A 400 kVA transformer has its star point on a copper bar inside the tank. This part takes the current from that bar up to the flexible lead of the neutral terminal.

Datum: top of the neutral bar at its M10 bolt hole. "Behind" means toward the core.
- Neutral bar: 30 from front to back, hole in the middle
- Flexible: end 40 wide, M12 hole 107 up and 20 from its end; its back lies 24 behind the datum
- A live phase bar crosses in front, from 37 to 77 up, its back 14 behind the datum
- Earthed clamp flanges begin 39 behind the datum, from 34 up; between them, from 41 to 147 up, is a hollow that takes the M12 bolt's nut
- At least 10 of oil to both
- 577 A continuous, 12.8 kA in a short circuit
- Oil up to 100 °C
- 600 a year

The riser has to pass between a live bar and an earthed clamp that are 39 − 14 = 25 apart. With 10 of oil on each side, 5 remains for the conductor. I therefore use round-edged copper bar 40 x 5, which carries 577 / 200 = 2.9 A/mm² and matches the flexible's width.

It is an L, bent once the flat way with an inside radius of 7.5. The upright's front face stands 24 behind the bolt, where the flexible lies flat on it. The bend begins 1.5 behind the neutral bar's edge, so the foot seats on the bar's full 30.

The foot has an 11 hole for M10. The upright has a 13.5 hole for M12, 107 above the neutral bar, and runs on for 20 above it to back the whole end of the flexible.

The part in build123d (millimetres):

```python
"""Neutral riser. Stands on the neutral bar and rises behind a link to the neutral's flexible.

The brief's datum lies at (0, -176, 451); behind is +Y and up is +Z.
"""

from build123d import *

SIDES = (-1, 1)
UP = (0, 0, 1)
FRONT = (0, -1, 0)
CLEAR = {4: 4.5, 6: 6.6, 8: 9, 10: 11, 12: 13.5, 16: 18, 20: 21}
SKID_H = 100
FLOOR_T = 5
FLOOR_Z = SKID_H + FLOOR_T
WINDOW_H = 455
PACKETS = [(165, 54), (155, 78), (140, 103), (120, 126), (95, 145), (65, 160)]  # width of the strips, depth of the stack
YOKE_H, CORE_DEPTH = PACKETS[0][0], PACKETS[-1][1]
CORE_FOOT_T = 15
FOOT_PAD_T = 2
CORE_Z = FLOOR_Z + CORE_FOOT_T + FOOT_PAD_T  # the feet stand on the floor, over the inner runners
CORE_MID = CORE_Z + YOKE_H + WINDOW_H / 2
DUCT = 4
TUBE_T = 2
LV_IN = 90
LV_OUT = 113
COIL_H = 425
EDGE_STRIP_H = 10
LV_FLAT, LV_BUILD = CORE_DEPTH / 2 + TUBE_T, LV_OUT - LV_IN - DUCT  # the former's flat front; foil and paper of 0.125 between the two bars
COIL_Z, COIL_TOP = CORE_MID - COIL_H / 2, CORE_MID + COIL_H / 2
BAR_W = 40
BAR_T = 5
BAR_EDGE = 2
NEUTRAL_W = 30
START_BAR_R = LV_FLAT + BAR_T / 2
FINISH_BAR_R, BAR_BEND = START_BAR_R + BAR_T + LV_BUILD, 2 * BAR_T
START_BAR_OUT, FINISH_BAR_OUT = COIL_TOP + 45.5, COIL_TOP + 28.5  # where they leave over the end ring
LAP_Z, FLEX_Z = 810, 860  # a link's bolts to its start bar and to its flexible
FLEX_OFFSET = 22
NEUTRAL_Y = -176
LV_Y = -140
PALM_T = 10
PALM_FRONT_Y, PALM_BACK_Y = (LV_Y + s * (PALM_T + BAR_T) / 2 for s in SIDES)  # the middle of a phase's flexible, and of the neutral's
LINK_Y, RISER_Y = (y - FLEX_OFFSET + BAR_T for y in (PALM_FRONT_Y, PALM_BACK_Y))


def bent_bar(corners, *bolts):
    """Bent the flat way along the corners, from an upright start; a bolt is its place, its way and its thread."""
    with BuildPart() as piece:
        with BuildLine():
            FilletPolyline(corners, radius=BAR_BEND)
        with BuildSketch(Plane(corners[0], x_dir=(1, 0, 0))):
            RectangleRounded(BAR_W, BAR_T, BAR_EDGE)
        sweep()
        for at, way, d in bolts:
            with Locations(Plane(at, z_dir=way)):
                Cylinder(CLEAR[d] / 2, 2 * BAR_T, mode=Mode.SUBTRACT)
    return piece.part


START_BAR_PATH, FINISH_BAR_PATH, RISER_PATH = ([Vector(0, y, z - COIL_Z) for y, z in path] for path in (
    [(-START_BAR_R, COIL_Z + EDGE_STRIP_H), (-START_BAR_R, START_BAR_OUT), (LINK_Y + BAR_T, START_BAR_OUT), (LINK_Y + BAR_T, LAP_Z + BAR_W / 2)],
    [(-FINISH_BAR_R, COIL_Z + EDGE_STRIP_H), (-FINISH_BAR_R, FINISH_BAR_OUT), (NEUTRAL_Y - NEUTRAL_W / 2, FINISH_BAR_OUT)],
    [(RISER_Y, FLEX_Z + BAR_W / 2), (RISER_Y, FINISH_BAR_OUT), (NEUTRAL_Y - NEUTRAL_W / 2, FINISH_BAR_OUT)]))
LAP_HOLE, NEUTRAL_HOLE, RISER_HOLE = ((Vector(0, y, z - COIL_Z), way, d) for y, z, way, d in (
    (LINK_Y + BAR_T, LAP_Z, FRONT, 12), (NEUTRAL_Y, FINISH_BAR_OUT, UP, 10), (RISER_Y, FLEX_Z, FRONT, 12)))

result = bent_bar(RISER_PATH, NEUTRAL_HOLE, RISER_HOLE)
```
